The claw drive of a small combat robot needs a housing for three parallel cross axles, 4.8 mm across, with arms 1.8 mm wide. Measured forward and up from the wheel axis, they lie at (-7.5, 25) for the claw's pivot, (10, 28) for the crank and (10, 12) for the middle shaft. Gears are 25.6 and 10 mm over the tips, with hubs 7.8 mm long. Drive servos lie on both sides, from 7.7 mm off the middle plane outward and up to 6.1 mm above the axis; the floor is 6.1 mm below it. Claw cheeks swing with their inner faces 13 mm off the middle. The crank overhangs towards the middle and loads its inner bearing with up to 137 N. Its outer bearing, 28.5 to 32.5 mm to the right, is in a separate block. A servo cradle joins on the left; its servo drives a round input shaft, also 4.8 mm, that runs in the left wall in line with the crank. A gear guard fits on a tenon at the front of the right wall. Shafts turn slowly and dry. Ten a year.

Gears mesh well only if the crank and middle shafts stay parallel and 16 mm apart, so all the walls are one piece and the 5 mm bores are reamed in line. At ten a year I print it in PA12 powder, which also forms the closed-in gear wells.

A sill 15 mm wide fits between the servos with 0.2 mm each side and takes two screws from below; a 3 mm peg helps to place it. The walls end 12.7 mm off the middle, 0.3 mm short of the cheeks. Round the crank the right wall reaches out to 16.2 mm, below the cheek's way. That gives a bearing 6 mm long, 5.7 mm without its lead-in. A cross axle bears only on the ends of its arms, at worst on one: 137 / (1.8 × 5.7) = 13.4 MPa. PA12 yields at some 45 MPa, so the bore holds, but it wears faster than it would round a full journal.

Wells let the gears between the walls lie 0.4 mm low until an axle's point lifts them. A bridge carries the outer bracket, with two pins for the bearing block. The web behind the gears stops the crank. The cradle's sockets have 0.4 mm of glue gap, so the shaft can place the servo.

CAD program (FreeCAD, mm):

```python
"""Gear housing."""

import FreeCAD as App
import Part
from FreeCAD import Vector
from math import acos, atan2, cos, degrees, hypot, radians, sin

TYRE_D = 30
PITCH = 6
PLAY = 0.3  # end play of what turns
SLIP = 0.2  # clearance of printed and laser-cut fits
LEAD_IN = 0.3
STUD_D, STUD_H, STUD_PITCH = 4.8, 1.7, 8
BEARING_D = 5
TOY_W = 7.8  # gear hubs and the long bush
SEAM = 0.4  # the line between two courses of bricks
SERVO_W = 12.2
SERVO_UP, SERVO_DOWN = 6.8, 15.9  # case above and below the ear's underside
DRIVE_Y = 23.6
TAPPER_L = 9.5
TAPPER_PILOT = 1.7
SHEET = 1
FLOOR = -SERVO_W / 2
HOUSING_SCREWS = [(-2.5, 2.5), (16.5, -5)]
PEG_AT, PEG_D = (7, -2.5), 3
MODULE = 1
PINION_TEETH, GEAR_TEETH = 8, 24
PINION_D, GEAR_D, GEAR_T, GEAR_HUB_D = 10, 25.6, 3.8, 6
HUB_PROUD = (TOY_W - GEAR_T) / 2
CENTRES = MODULE * (PINION_TEETH + GEAR_TEETH) / 2
CRANK_R = STUD_PITCH  # the spur gear's two outer axle holes
CROWN_T = 6
CLUTCH_D = 18
CRANK_AT = (10, 28)
LAY_AT = (CRANK_AT[0], CRANK_AT[1] - CENTRES)
PIVOT_AT = (-7.5, 25)
LEFT_WALL_IN, RIGHT_WALL_IN, WALL_OUT = 6.3, 7.2, 12.7
RIGHT_FACE = 16.2  # the right wall is thicker round the crank's bearing, below the cheek's way
RIGHT_FACE_BACK = [(9.5, 31.8), (5.8, 28.8), (3, 24)]
SILL_HALF, SILL_BACK, SILL_TOP = 7.5, -6, 8
ROOF = SERVO_W / 2 + SLIP  # underside of what bridges the drive servos
HOUSING_FRONT, LEG_BACK, HOUSING_STEP, UPPER_FRONT, UPPER_BACK = 20.3, 17, 22, 17, -7
RIGHT_TOP, LEFT_TOP = 31.8, 33.4
PIVOT_BOSS_R, HEEL_BACK = 5, -4
STUDS_AT, RIGHT_STUD_AT = (13, 5, -3), 14.5
WEB_FRONT, WEB_KNEE = 4, 18  # joins the walls behind the gears; its top is the crank's stop
WELL_PLAY = 0.4  # a gear laid in its well lies so far under its bore, until the axle's point lifts it
COURSES = (15.8, HOUSING_STEP)
TENON, TENON_L = (2.6, 3.6), 3
FRONT_TENON, BACK_TENON = (17.6, 11.5), (2.4, 11.5)
GLUE_GAP = 0.4  # round the cradle's tenons, so that the input shaft, and not the tenons, places the servo
GEAR_Y = DRIVE_Y - SERVO_DOWN - PLAY  # left ends of the hubs of clutch gear and servo pinion, which reach into the left wall
BRACKET_Y, BRACKET_T = 32.5, 4
BRACKET_BACK, BRACKET_FRONT, BRACKET_TOP, BRACKET_BAR = 2, 18.6, 20.5, 14.5
LOBE_BACK, LOBE_BOTTOM, LOBE_ROUND = 6, 3.2, 4
BRIDGE_TOP = 14.8  # joins bracket and wall, round the lay pinion
BLOCK_PIN_D, BLOCK_PIN_PITCH = 2, 10
GUARD_H = 10.5
GUARD_BOTTOM = 3.5
LINK_L = 22.5
LINK_T = 2
LINK_EYE_D = 8.4
PIN_JOURNAL_L = LINK_T + PLAY
PIN_HEAD_T = 0.8
CRANK_END = GEAR_Y - HUB_PROUD - GEAR_T - 2 * PLAY  # left ends of crank axle and crank pin
LINK_Y = CRANK_END - PIN_HEAD_T  # left face of the shank
CRANK_Y = LINK_Y - PIN_JOURNAL_L  # left end of the crank gear's hub
LEVER, LEVER_ANGLE = 16, 131  # pivot to the link's axle
CLAW_OPEN = -1  # the link's eye lies on the web


def polar(length, angle, start=(0, 0)):
    return start[0] + length * cos(radians(angle)), start[1] + length * sin(radians(angle))


def bearing_of(a, b):
    return degrees(atan2(b[1] - a[1], b[0] - a[0]))


def elbow(start, first, end, second):
    """The direction of an arm of length first, from start, whose end lies second from end."""
    span = hypot(end[0] - start[0], end[1] - start[1])
    return bearing_of(start, end) - degrees(acos((span**2 + first**2 - second**2) / (2 * span * first)))


def side_view(forward, up):
    """Where a point of the chassis stands, as (x, z)."""
    return polar(up, 90 - PITCH, polar(forward, -PITCH, (0, TYRE_D / 2)))


def upright(points, y, thickness):
    """A plate with its outline in (forward, up); it grows to the right from y."""
    outline = [Vector(x, y, z) for x, z in points]
    return Part.Face(Part.makePolygon(outline + outline[:1])).extrude(Vector(0, -thickness, 0))


def disc(at, radius, y, thickness):
    """A transverse cylinder that grows to the right from y."""
    return Part.makeCylinder(radius, thickness, Vector(at[0], y, at[1]), Vector(0, -1, 0))


def trough(at, radius, height, y, width):
    """A well with a round bottom about at, open upwards; it grows to the right from y."""
    x, z = at
    left, right, up = Vector(x - radius, y, z), Vector(x + radius, y, z), Vector(0, 0, height)
    bottom = Part.Arc(left, Vector(x, y, z - radius), right).toShape()
    sides = Part.makePolygon([right, right + up, left + up, left])
    return Part.Face(Part.Wire([bottom] + sides.Edges)).extrude(Vector(0, -width, 0))


def centred_box(length, width, height, centre):
    return Part.makeBox(length, width, height, Vector(*centre) - Vector(length, width, height) / 2)


CROWN_Y = BRACKET_T - BRACKET_Y + PLAY + CROWN_T  # face of the crown gear
CRANK = side_view(*CRANK_AT)
PIVOT = side_view(*PIVOT_AT)
KNUCKLE = polar(LEVER, LEVER_ANGLE, PIVOT)
CRANK_ANGLE = elbow(CRANK, CRANK_R, KNUCKLE, LINK_L)
CRANK_OPEN = CRANK_ANGLE - elbow(CRANK, CRANK_R, polar(LEVER, LEVER_ANGLE - CLAW_OPEN, PIVOT), LINK_L)
WEB_TOP = polar(CRANK_R, CRANK_ANGLE - CRANK_OPEN + PITCH, CRANK_AT)[1] - LINK_EYE_D / 2

walls = []
for y, thickness, top in ((-RIGHT_WALL_IN, WALL_OUT - RIGHT_WALL_IN, RIGHT_TOP), (WALL_OUT, WALL_OUT - LEFT_WALL_IN, LEFT_TOP)):
    wall = upright([(HEEL_BACK, ROOF), (LEG_BACK, ROOF), (LEG_BACK, FLOOR), (HOUSING_FRONT, FLOOR), (HOUSING_FRONT, HOUSING_STEP), (UPPER_FRONT, HOUSING_STEP),
                    (UPPER_FRONT, top), (UPPER_BACK, top), (UPPER_BACK, PIVOT_AT[1] - PIVOT_BOSS_R), (HEEL_BACK, COURSES[0])], y, thickness)
    walls.append(wall.fuse(disc(PIVOT_AT, PIVOT_BOSS_R, y, thickness)).removeSplitter())
housing = walls[0].fuse(walls[1])
for z in COURSES:
    for side in (-1, 1):
        housing = housing.cut(Part.makeBox(3 * HOUSING_FRONT, 2 * SEAM, SEAM, Vector(-HOUSING_FRONT / 2, side * WALL_OUT - SEAM, z)))
housing = housing.fuse(upright([(RIGHT_FACE_BACK[-1][0], BRIDGE_TOP), (UPPER_FRONT, BRIDGE_TOP), (UPPER_FRONT, RIGHT_TOP)] + RIGHT_FACE_BACK,
                               SEAM - WALL_OUT, RIGHT_FACE - WALL_OUT + SEAM)).removeSplitter()
for at in [(x, (LEFT_WALL_IN + WALL_OUT) / 2, LEFT_TOP) for x in STUDS_AT] + [(RIGHT_STUD_AT, -WALL_OUT, RIGHT_TOP)]:
    housing = housing.fuse(Part.makeCylinder(STUD_D / 2, STUD_H, Vector(*at)))

# sill and web
housing = housing.fuse(upright([(SILL_BACK, FLOOR), (HOUSING_FRONT, FLOOR), (HOUSING_FRONT, SILL_TOP), (WEB_FRONT, SILL_TOP), (WEB_FRONT, WEB_TOP), (HEEL_BACK, WEB_TOP),
                                (HEEL_BACK, PIVOT_AT[1] - PIVOT_BOSS_R), (SILL_BACK, WEB_KNEE)], SILL_HALF, 2 * SILL_HALF)).removeSplitter()

# well for the clutch gear, which goes in from the front and then aside into the wall
well = trough(LAY_AT, GEAR_D / 2 + WELL_PLAY, GEAR_D, LEFT_WALL_IN, TOY_W + 2 * PLAY)
housing = housing.cut(well.rotated(Vector(LAY_AT[0], 0, LAY_AT[1]), Vector(0, 1, 0), 90))

# seats for the clutch's drum and the servo pinion's hub
for at, d in ((LAY_AT, CLUTCH_D), (CRANK_AT, GEAR_HUB_D)):
    housing = housing.cut(disc(at, d / 2 + WELL_PLAY, GEAR_Y + PLAY, HUB_PROUD))

# Well for the crank gear's teeth, open to the lay shaft, and for its bosses
for at, d, width in ((CRANK_AT, GEAR_D, HUB_PROUD + GEAR_T), (LAY_AT, GEAR_HUB_D, HUB_PROUD + GEAR_T), (CRANK_AT, 2 * CRANK_R + GEAR_HUB_D, TOY_W)):
    housing = housing.cut(trough(at, d / 2 + WELL_PLAY, GEAR_D, CRANK_Y + PLAY, width + 2 * PLAY))

housing = housing.fuse(Part.makeCone(PEG_D / 2 - LEAD_IN, PEG_D / 2, SHEET, Vector(*PEG_AT, FLOOR - SHEET)))
housing = housing.fuse(centred_box(TENON_L, *TENON, (HOUSING_FRONT + TENON_L / 2, -(RIGHT_WALL_IN + WALL_OUT) / 2, GUARD_BOTTOM + GUARD_H / 2)))

bracket = upright([(BRACKET_BACK, BRACKET_TOP), (BRACKET_BACK, BRACKET_BAR), (LOBE_BACK, BRACKET_BAR), (LOBE_BACK, LAY_AT[1] - BEARING_D / 2 - 1), (LOBE_BACK + LOBE_ROUND + 1, LOBE_BOTTOM),
                   (BRACKET_FRONT, LOBE_BOTTOM), (BRACKET_FRONT, BRACKET_TOP)], BRACKET_T - BRACKET_Y, BRACKET_T)
bracket = bracket.makeFillet(LOBE_ROUND, [e for e in bracket.Edges if e.BoundBox.ZMax < LOBE_BOTTOM + 0.01 and e.BoundBox.YLength > BRACKET_T / 2])
# the lobe hooks over the drive servo
bracket = bracket.cut(Part.makeBox(2 * HOUSING_FRONT, BRACKET_T, SERVO_W, Vector(-HOUSING_FRONT, -DRIVE_Y - SERVO_UP - SLIP, ROOF - SERVO_W)))
bridge = Part.makeBox(BRACKET_FRONT - BRACKET_BACK, BRACKET_Y - BRACKET_T - WALL_OUT, BRIDGE_TOP - ROOF, Vector(BRACKET_BACK, BRACKET_T - BRACKET_Y, ROOF))
housing = housing.fuse(bridge).fuse(bracket).removeSplitter()

# well for the lay pinion's teeth
housing = housing.cut(centred_box(PINION_D + 2 * WELL_PLAY, GEAR_T + 2 * WELL_PLAY, 2 * PINION_D, (LAY_AT[0], CROWN_Y - CROWN_T + TOY_W / 2, LAY_AT[1])))
# saddle for its hub
housing = housing.cut(trough(LAY_AT, GEAR_HUB_D / 2 + WELL_PLAY, GEAR_HUB_D, -RIGHT_FACE, BRACKET_Y - BRACKET_T - RIGHT_FACE))

# pins for the top block
for side in (-1, 1):
    housing = housing.fuse(Part.makeCylinder(BLOCK_PIN_D / 2, 2 * TENON_L, Vector(CRANK_AT[0] + side * BLOCK_PIN_PITCH / 2, BRACKET_T / 2 - BRACKET_Y, BRACKET_TOP - TENON_L)))

for at, side, face in ((PIVOT_AT, -1, WALL_OUT), (PIVOT_AT, 1, WALL_OUT), (LAY_AT, -1, BRACKET_Y), (LAY_AT, -1, RIGHT_FACE), (LAY_AT, 1, WALL_OUT), (CRANK_AT, -1, RIGHT_FACE), (CRANK_AT, 1, WALL_OUT)):
    mouth, inward = Vector(at[0], side * face, at[1]), Vector(0, -side, 0)
    housing = housing.cut(Part.makeCylinder(BEARING_D / 2, face - LEFT_WALL_IN, mouth, inward))
    housing = housing.cut(Part.makeCone(BEARING_D / 2 + LEAD_IN, BEARING_D / 2, LEAD_IN, mouth, inward))
for x, z in (FRONT_TENON, BACK_TENON):
    housing = housing.cut(centred_box(TENON[0] + 2 * GLUE_GAP, 2 * (TENON_L + SLIP), TENON[1] + 2 * GLUE_GAP, (x, WALL_OUT, z)))
for at in HOUSING_SCREWS:
    housing = housing.cut(Part.makeCylinder(TAPPER_PILOT / 2, 2 * TAPPER_L, Vector(*at, FLOOR - TAPPER_L)))

result = housing.removeSplitter()
Part.show(result)
```
